This is the fixed part of a drone's brushless motor. Heights are measured from the arm's top face, on the motor axis.

- Arm: four M3 screws on a 19 mm circle come from below and reach 3 mm above the face.
- Bearings: two of 5 × 11 × 5 mm. The upper one's top face is at 14.5 mm, the lower one's underside at 2.5 mm.
- Stator: 13.56 mm bore, 7 mm high, glued on with its underside at 5.8 mm. Its coils hang down to 4.2 mm, between 8.7 and 12.7 mm from the axis.
- Three leads leave to one side, at arm level.
- The propeller pulls the shaft up with 25 N, which enters through the lower bearing. Reaction torque peaks at 0.31 N m.
- The rotor turns at 21,500 rpm, so the bearings must be truly in line.
- Cooling air must reach the coils. 40,000 a year.

Everything here is round except the feet, so the piece is turned from 7075 aluminium and its four legs are milled afterwards. A 13.5 mm tower carries the stator outside and both bearings inside, with a 1.25 mm wall. A 15 mm step stops the stator at 5.8 mm.

Between the bearings a shoulder, 2 mm high with a 9.8 mm bore, bears on the outer rings only. The lower bearing pushes up against it under thrust. The seats are N7, slightly tight, and are masked when the piece is anodised.

The legs are 3.5 mm thick. That covers the 3 mm of screw and leaves 0.7 mm below the coils. They are 6 mm wide and span 25 mm, leaving open quarters for air and, on one side, the leads.

The part in CadQuery (millimetres):

```python
"""Motor base."""

import math
import cadquery as cq

M3 = 3
MOTOR_PCD = 19
BASE_D, BASE_T, BASE_HUB_D, LEG_W, LEG_R = 25, 3.5, 16, 6, 2
SEAT_D, TOWER_D, TOWER_H = 15, 13.5, 14.5
BEARING_OD = 11
BEARING_W = 5
SHOULDER_D = 9.8
SHOULDER_H = 2
Z_UPPER_BEARING = TOWER_H - BEARING_W
Z_STATOR = 5.8
BEARING_FIT = 0.01
EDGE = 0.3


def section(corners):
    """Half section (radius, z) of a round piece."""
    return cq.Workplane("XZ").polyline(corners).close()


def is_leg_corner(edge):
    corner = edge.Center()
    return abs(math.hypot(corner.x, corner.y) - BASE_HUB_D / 2) < 0.01 and abs(corner.y) > 0.01


def base_plate():
    """Hub and four legs; the leads leave between two of them."""
    return (
        cq.Workplane("XY")
        .circle(BASE_HUB_D / 2)
        .extrude(BASE_T)
        .union(cq.Workplane("XY").slot2D(BASE_D, LEG_W, 45).extrude(BASE_T))
        .union(cq.Workplane("XY").slot2D(BASE_D, LEG_W, 135).extrude(BASE_T))
        .edges("|Z")
        .filter(is_leg_corner)
        .fillet(LEG_R)
    )


tower, seat = TOWER_D / 2, (BEARING_OD - BEARING_FIT) / 2
bore = [
    (0, 0),
    (seat + EDGE, 0),
    (seat, EDGE),
    (seat, Z_UPPER_BEARING - SHOULDER_H),
    (SHOULDER_D / 2, Z_UPPER_BEARING - SHOULDER_H),
    (SHOULDER_D / 2, Z_UPPER_BEARING),
    (seat, Z_UPPER_BEARING),
    (seat, TOWER_H - EDGE),
    (seat + EDGE, TOWER_H),
    (0, TOWER_H),
]
motor_holes = (
    cq.Workplane("XY")
    .polarArray(MOTOR_PCD / 2, 45, 360, 4)
    .circle(M3 / 2)
    .extrude(TOWER_H)
)

base = (
    base_plate()
    .union(cq.Workplane("XY").circle(SEAT_D / 2).extrude(Z_STATOR))
    .union(cq.Workplane("XY").circle(tower).extrude(TOWER_H).faces(">Z").edges().chamfer(EDGE))
    .cut(section(bore).revolve(360, (0, 0, 0), (0, 1, 0)))
    .cut(motor_holes)
)

result = base
```
